We need a plate that carries a NEMA 23 stepper on the end of a slide's bed, in line with the lead screw.

With the motor's axis as datum, the bed's end face reaches from 17.5 to 37.5 mm below and is 40 mm wide. It offers two M5 threads, 27.5 mm below and 10 mm to either side, and two 2.5 mm dowels standing out 4 mm, 19.8 mm below and 17.7 mm to either side.

The motor is 56.4 mm square and weighs 0.7 kg. Its pilot is 38.1 mm in diameter and 1.6 mm high. Four M4 × 12 screws on a 47.14 mm square come from behind its 5 mm flange. A 16.5 mm coupling must pass through the plate at assembly. Motor torque is up to 1.1 N·m. In a stall a stop bar presses on the inner face with 400 N, about 15 mm below the axis and 10 mm to one side. We build 2,000 slides a year, for indoor use.

Motor and lead screw share one axis, so the pilot's place relative to the dowels is the size that counts. Pilot, motor threads and dowel holes are therefore milled in one set-up, in 6061-T6, which also holds M4 threads. The finish is black anodising.

The plate is 55 × 65 × 8 mm. The motor screws reach 12 − 5 = 7 mm into it, so 8 mm gives them thread without letting them out on the inner side. About 1.9 mm of metal is left outside each thread.

The motor's lower edge lies 28.2 mm below the axis and covers the middle of the bed screws at 27.5 mm. Their heads must therefore sink: the counterbores are 3 mm deep for 2.75 mm button heads. These screws go in before the motor.

The pilot recess is 2 mm deep for a 1.6 mm pilot, so the flange seats on its face. The 20 mm centre hole passes the coupling with 1.75 mm all round.

The part in build123d (millimetres):

```python
"""Motor plate. Its outer face takes a NEMA 23 flange: pilot H8 and four M4."""

from build123d import *

AXIS_Z = 37.5
CHAMFER = 0.5
EDGE_BREAK = 0.3
BASE_W = 40
BASE_H = 20
DOWEL = (2.5, 10)
DOWEL_INSET = 2.3
DOWEL_HOLE_D = DOWEL[0] + 0.02
DOWEL_Y, DOWEL_Z = BASE_W / 2 - DOWEL_INSET, BASE_H - DOWEL_INSET
PLATE_W, PLATE_H, PLATE_T, PLATE_R = 55, 65, 8, 4
PLATE_HOLE_D, PLATE_CBORE_D, PLATE_CBORE_DEPTH = 5.5, 10, 3
PLATE_HOLES = [(side * BASE_H / 2, BASE_H / 2 - AXIS_Z) for side in (-1, 1)]
DOWEL_HOLES = [(side * DOWEL_Y, DOWEL_Z - AXIS_Z) for side in (-1, 1)]
SHAFT_HOLE_D = 20
MOTOR_HOLES = 47.14  # NEMA 23 face
PILOT_D, PILOT_DEPTH = 38.1, 2  # NEMA 23 pilot
MOTOR_SCREW = (4, 12)  # length


def plate_blank():
    """The plate with its holes for the bed's screws and dowels, still without the motor's seat. The origin is on the screw's axis, the inner face on z = 0, y is up."""
    with BuildPart() as plate:
        with BuildSketch(), Locations((0, PLATE_H / 2 - AXIS_Z)):
            RectangleRounded(PLATE_W, PLATE_H, PLATE_R)
        extrude(amount=-PLATE_T)
        chamfer(plate.edges().filter_by(Axis.Z, reverse=True), CHAMFER)
        with Locations(*DOWEL_HOLES):
            CounterSinkHole(DOWEL_HOLE_D / 2, DOWEL_HOLE_D / 2 + EDGE_BREAK, PLATE_T, 90)
        with Locations(*[Location((x, y, -PLATE_T), (180, 0, 0)) for x, y in PLATE_HOLES]):
            CounterBoreHole(PLATE_HOLE_D / 2, PLATE_CBORE_D / 2, PLATE_CBORE_DEPTH, PLATE_T)
    return plate.part


def rim(part, d, z):
    """The circular edge of that diameter, on the axis, at that height."""
    return [e for e in part.edges().filter_by(GeomType.CIRCLE) if abs(e.radius - d / 2) < 0.001 and (e.arc_center - Vector(0, 0, z)).length < 0.001]


blank = plate_blank()
with BuildPart() as plate:
    add(blank)
    with Locations(Location((0, 0, -PLATE_T), (180, 0, 0))):
        CounterBoreHole(SHAFT_HOLE_D / 2, PILOT_D / 2, PILOT_DEPTH, PLATE_T)
    with GridLocations(MOTOR_HOLES, MOTOR_HOLES, 2, 2):
        Hole(MOTOR_SCREW[0] / 2)
    chamfer(rim(plate, PILOT_D, -PLATE_T) + rim(plate, SHAFT_HOLE_D, 0), EDGE_BREAK)

result = plate.part
```
